- Wanted: a plain bearing for the steering pinion of a robot wheel, so that tooth force doesn't reach the gearbox shaft.
- Datum: underside of the carrier plate, up positive, on the pinion's axis.
- Plate: 15 mm thick, 40 mm bore right through; the gearbox's pilot fills the top 3 mm.
- Pinion hub: 23.96 mm, up to 10 mm. Its teeth end at -14 mm.
- A set screw in the hub at -7 mm must be reached from the side.
- Neighbour: a bearing ring of 95 mm, centred 63 mm away, reaches up to 2 mm.
- Load: up to 2.4 kN at the teeth, centred at -20.5 mm; half of that in normal work.
- Motion: swings at up to 38 rpm, greased.
- 160 a year.

The force acts below the plate, so a bush that stayed inside the plate would be levered hard. I carry it down to 1 mm above the teeth. The hub then runs in it over 23 mm. At 2.4 kN the mean pressure is 4.3 MPa, and the lever raises the lower edge to about 26 MPa. That is short and slow, and phosphor bronze with grease takes it.

The neighbouring ring sets the outside. Its edge is 15.5 mm from the pinion's axis, so below 2.2 mm the bush is only 30 mm across and clears it by 0.5. Above that it widens to 40.04 mm, a press fit in the plate. It ends 0.2 mm under the gearbox's pilot.

The press fit alone doesn't hold the bush at full load. Its seat is only 9 mm long, and the seat's middle lies 27.8 mm above the tooth force. At 2.4 kN that makes 67 N m, or about 130 MPa at the seat's edge, where the fit grips with some 20 MPa. The bush can rock there and work loose. So it is pressed in with retaining compound, on degreased faces: the compound then bears about 6 MPa in shear, and is good for 15. What squeezes out is wiped off, and the rest sets for a day before pinion and grease go in.

I turn it from bar, with press seat and reamed 24 mm bore in one chucking, because their common axis sets the gear mesh. A 4.5 mm side hole at -7 mm lets the key reach the set screw, and takes grease.

CAD program (build123d, mm):

```python
"""Pinion bush. The pinion's hub runs in it right down to the teeth, so the gearbox's shaft carries torque only. The hole takes the set screw's key, and grease.

Heights count from the ground under the robot's tyres: the underside of the carrier plate, the brief's zero, is at z = 256."""

from build123d import *

LEFT = (0, 1, 0)
CLEAR = {3: 3.4, 4: 4.5, 5: 5.5, 6: 6.6, 8: 9, 10: 11}
PINION_HUB = 24
RING_Z = (243, 258)
PLATE_Z = (256, 271)
PINION_BUSH_D = 30
PILOT_H = 3
GEARMOTOR_PILOT = 40
SET_SCREW_Z = 249


def at(points, normal):
    """Places on a face, with z pointing out of it."""
    across = (0, 1, 0) if normal[0] else (1, 0, 0)
    return [Location(Plane(origin=p, x_dir=across, z_dir=normal)) for p in points]


def on_y(points, y, normal):
    return at([(x, y, z) for x, z in points], normal)


def half_section(*points):
    """The sketch of a round piece from (diameter, z) or (diameter, z, chamfer) corners."""
    flat, corners = [Vector(p[0] / 2, p[1]) for p in points], []
    for k, p in enumerate(points):
        here = flat[k]
        corners += [here + (other - here).normalized() * p[2] for other in (flat[k - 1], flat[(k + 1) % len(flat)])] if len(p) > 2 else [here]
    return Plane.XZ * Face(Wire.make_polygon(corners))


def turn(*points, mode=Mode.ADD):
    revolve(half_section(*points), Axis.Z, mode=mode)


def cut_round(places, *points):
    tool = Solid.revolve(half_section(*points), 360, Axis.Z)
    add([place * tool for place in places], mode=Mode.SUBTRACT)


def holes(places, d, depth):
    cut_round(places, (0, 0), (d, 0), (d, -depth), (0, -depth))


low, step, top = RING_Z[0], RING_Z[1] + 0.2, PLATE_Z[1] - PILOT_H - 0.2
with BuildPart() as bush:
    # The wide seat is pressed into the plate with retaining compound; both faces are degreased first.
    turn((PINION_HUB, low, 0.5), (PINION_BUSH_D, low, 0.5), (PINION_BUSH_D, step), (GEARMOTOR_PILOT + 0.04, step, 0.6), (GEARMOTOR_PILOT + 0.04, top), (PINION_HUB, top, 0.5))
    holes(on_y([(0, SET_SCREW_Z)], PINION_BUSH_D / 2, LEFT), CLEAR[4], PINION_BUSH_D / 2)

result = bush.part
```
